Design the upright of a hanging lift arm's mast. It must also store at least 6 l of compressed air, with a safety valve set at 8 bar. Its foot is the datum. It stands centred on a 170 mm square of steel plate, of which 10 mm must stay free all round. Inside the foot sits a spindle head 100 mm across and 20 mm high, with an 8 mm bead round it. A flat bar shuts the other end, 498 mm from the foot. On the side away from the boom we need a port for an R 1/4 safety valve 35 mm from the foot, and one for an R 3/8 hose fitting at 458 mm. Bending reaches 1.3 kN m. It works indoors on dry air. Yearly need: 60.

A square tube gives flat faces for ports and brackets and needs only two saw cuts and two tapped holes, so I use S355 structural tube.

The plate allows 150 mm outside, and the spindle's bead asks for 116 mm inside. A 140 mm tube with 10 mm walls has a 120 mm bore and meets both. Over 498 mm it holds 7.0 l after the spindle head is taken off.

Pressure governs the wall, not bending. At 8 bar a 120 mm flat side, held at its corners, sees 0.8 × 120² / 12 = 960 N mm per mm of length, or 58 N/mm² in 10 mm. The 1.3 kN m adds only about 7.

The 10 mm wall also gives the two pipe threads their hold. Both go through the back wall only, on its centre line.

The model, in build123d:

```python
"""Column."""

from build123d import *

RP_1_4 = (13.16, 1.337)
RP_3_8 = (16.66, 1.337)
FOOT_Z = 173
FOOT_T = 20
COLUMN, COLUMN_R, COLUMN_L = 140, 16, 498
COLUMN_WALL = 10  # the column is the air reservoir
SAFETY_Z, SUPPLY_Z = 228, 651  # ports in its back
COLUMN_Z = FOOT_Z + FOOT_T
LOW = (Align.CENTER, Align.CENTER, Align.MIN)


def tube_section(w, h, wall, r, plane):
    with BuildSketch(plane) as sketch:
        RectangleRounded(w, h, r)
        RectangleRounded(w - 2 * wall, h - 2 * wall, r - wall, mode=Mode.SUBTRACT)
    return sketch.sketch


def round_bar(d, start, end, mode=Mode.ADD):
    """Adds a round from one point to another."""
    way = Vector(end) - Vector(start)
    with Locations(Plane(start, z_dir=way)):
        Cylinder(d / 2, way.length, align=LOW, mode=mode)


def drill(d, start, end):
    round_bar(d, start, end, Mode.SUBTRACT)


with BuildPart() as part:
    extrude(tube_section(COLUMN, COLUMN, COLUMN_WALL, COLUMN_R, Plane.XY), COLUMN_L)
    for z, thread in ((SAFETY_Z, RP_1_4), (SUPPLY_Z, RP_3_8)):
        drill(thread[0], (-COLUMN / 2, 0, z - COLUMN_Z), (0, 0, z - COLUMN_Z))

result = part.part
```
